A 23 kg battery slides into the side of a factory vehicle on two of these, and one person has to manage it. We build 150 vehicles a year, so 300 pieces.

Each lies on the floor of a galvanised steel tray. The floor has M4 threads in a row along the sliding direction: one in the middle, which is the datum, and one 240 mm to each side. The tray's open end is 280 mm from the datum. Sideways, the floor is flat for 19 mm from the thread line.

The battery is a painted steel case, 500 mm long. Pushed home, it reaches from 230 mm on the door side to 270 mm on the inner side. Its underside must lie 10 mm above the tray, or its fixing ears miss their threads.

Grease is not welcome near the electrics.

Sliding a painted case without grease calls for a plastic with low friction, so I mill the runner from natural polyethylene plate, HDPE. Half the battery's weight is 113 N on 500 mm of length, which is almost no pressure.

The thickness is 10 mm, as the ears require. The length is 550 mm. The door-side end comes to 275 mm, 5 mm short of the tray's edge, so the battery finds support as soon as it enters. The inner end lies 5 mm beyond the seated battery.

At 25 mm wide it stays on the flat of the floor. All upper edges have a 2 mm chamfer, so the case does not catch on an end when it is pushed in.

The screws must stay out of the way too. Each of the three holes is 4.5 mm with an 8 mm counterbore, 5.5 mm deep. The 4 mm head of an M4 socket screw then lies 1.5 mm under the sliding face, with 4.5 mm of plastic beneath it.

The part in CadQuery (millimetres):

```python
"""Battery runner."""

import cadquery as cq

CLEAR = {3: 3.4, 4: 4.5, 5: 5.5, 6: 6.6, 8: 9, 10: 11}  # clearance holes by thread
RUNNER_SIZE = (550, 25, 10)
RUNNER_SCREWS = (-240, 0, 240)
RUNNER_SINK = (8, 5.5)
RUNNER_EDGE = 2

runner = (
    cq.Workplane("XY")
    .box(*RUNNER_SIZE, centered=(True, True, False))
    .faces(">Z")
    .edges()
    .chamfer(RUNNER_EDGE)
    .faces(">Z")
    .workplane(origin=(0, 0, RUNNER_SIZE[2]))
    .pushPoints([(x, 0) for x in RUNNER_SCREWS])
    .cboreHole(CLEAR[4], RUNNER_SINK[0], RUNNER_SINK[1])
)

result = runner
```
